A self-rolling cat toy runs on one motor-driven ball, which needs a soft skin to grip the floor. Sizes are from the ball's centre.

- It covers a rigid ball 47.2 mm in diameter. On each side, 17.5 mm along the axle, the ball steps into a cylindrical ring 31.6 mm across. The ring is straight up to 19 mm; its end face beyond that glows and must stay in view.
- It holds without glue and comes off by hand for repairs.
- A fixed bridge passes outside it, 27.3 mm from the centre at the middle. Its inner face is an ellipsoid that draws in to 25.2 mm along the axle, cut off flat 20.3 mm out. Leave at least 1.5 mm for hair.
- It carries 75 g and passes 4.5 mN m to short carpet. On hard floors it runs quietly and wanders from a straight line.
- It meets claws, teeth and household dust.
- 300,000 a year.

The skin must grip, stay quiet and stretch over a ball wider than its own openings, so I make it of silicone, pressed in a mould. The mould parts through the axle and leaves a ridge 0.1 mm high. The skin is then peeled off its core: a 31.1 mm opening has to pass a 46.7 mm sphere, a stretch of half.

The inside is 0.25 mm smaller in radius than the ball. That stretches the skin by 1 %, which holds it without glue. Its edges close on the two side rings and end 18 mm out, half a millimetre past the step.

The outside is 50 mm across, which leaves about 2 mm to the bridge at the middle once it is stretched on. Toward the sides the bridge draws in: under a spherical skin that ends 19 mm out, the gap falls below 1.5 mm from about 13 mm out, and at the edges it is 0.9 mm, which misses the room for hair by 0.6 mm. So the outside is an ellipsoid too, of 25 mm radius at the middle and 23.7 mm along the axle, and ends 18 mm out. That leaves 1.6 mm to the bridge at the edges, and 1.5 mm over the mould's ridge; the skin is still 0.9 mm thick over the ball and 0.7 mm at the edges. Eighteen ribs slant 42 degrees from the axle, so the contact with the floor wanders sideways as it rolls. The grooves are 0.65 mm deep over 1 mm of solid skin, and fade out 16 mm from the middle.

The part in build123d (millimetres):

```python
"""Tread."""

import math
from build123d import *

BALL_R = 25
TREAD_H = 23.7  # the outside is an ellipsoid that draws in to this along the axle, as the bridge does, to leave room for hair
TREAD_HALF = 18
TREAD_GRIP = 0.25  # how much smaller in radius the inside is than the ball and its rings
RIBS = 18
RIB_DEPTH = 0.65
RIB_SLANT = 42
RIB_HALF = 16  # the ribs fade out here
MOULD_LINE = (0.3, 0.1)  # width and height of the fine ridge where the mould parts
RING_R = 15.8
SHELL_R = 23.6


def polar(r, angle, about=(0, 0)):
    return about[0] + r * math.cos(math.radians(angle)), about[1] + r * math.sin(math.radians(angle))


def leg(hypotenuse, other):
    return math.sqrt(hypotenuse**2 - other**2)


def tread_section(z):
    """The ribbed outline at z. The ribs wind evenly with the latitude, and a crest stands on the floor."""
    twist = math.degrees(math.tan(math.radians(RIB_SLANT)) * math.asin(z / BALL_R))
    depth = RIB_DEPTH * max(0, 1 - abs(z / RIB_HALF) ** 3) ** 2
    groove = (0, 0.12, 0.62, 1, 0.62, 0.12)
    count = RIBS * len(groove)
    points = [(*polar(BALL_R / TREAD_H * leg(TREAD_H, z) - depth * groove[k % len(groove)], 270 + twist + 360 * k / count), z) for k in range(count)]
    return Face(Wire([Edge.make_spline(points, periodic=True, parameters=list(range(count + 1)))]))


def tread_room():
    with BuildPart() as p:
        Sphere(SHELL_R - TREAD_GRIP, rotation=(0, 0, 90))
        Cylinder(RING_R - TREAD_GRIP, 3 * BALL_R, rotation=(0, 0, 90))
    return p.part


def tread_skin():
    edge = math.asin(TREAD_HALF / BALL_R)
    sections = [tread_section(BALL_R * math.sin(edge * k / 8)) for k in range(-8, 9)]
    with BuildPart() as ribbed:
        loft(sections)
    with BuildPart() as p:
        Box(3 * BALL_R, MOULD_LINE[0], 2 * TREAD_HALF)
        add(scale(ribbed.part, 1 + MOULD_LINE[1] / BALL_R, mode=Mode.PRIVATE), mode=Mode.INTERSECT)
        add(ribbed.part)
    return p.part


with BuildPart() as p:
    add(tread_skin())
    add(tread_room(), mode=Mode.SUBTRACT)

result = p.part
```
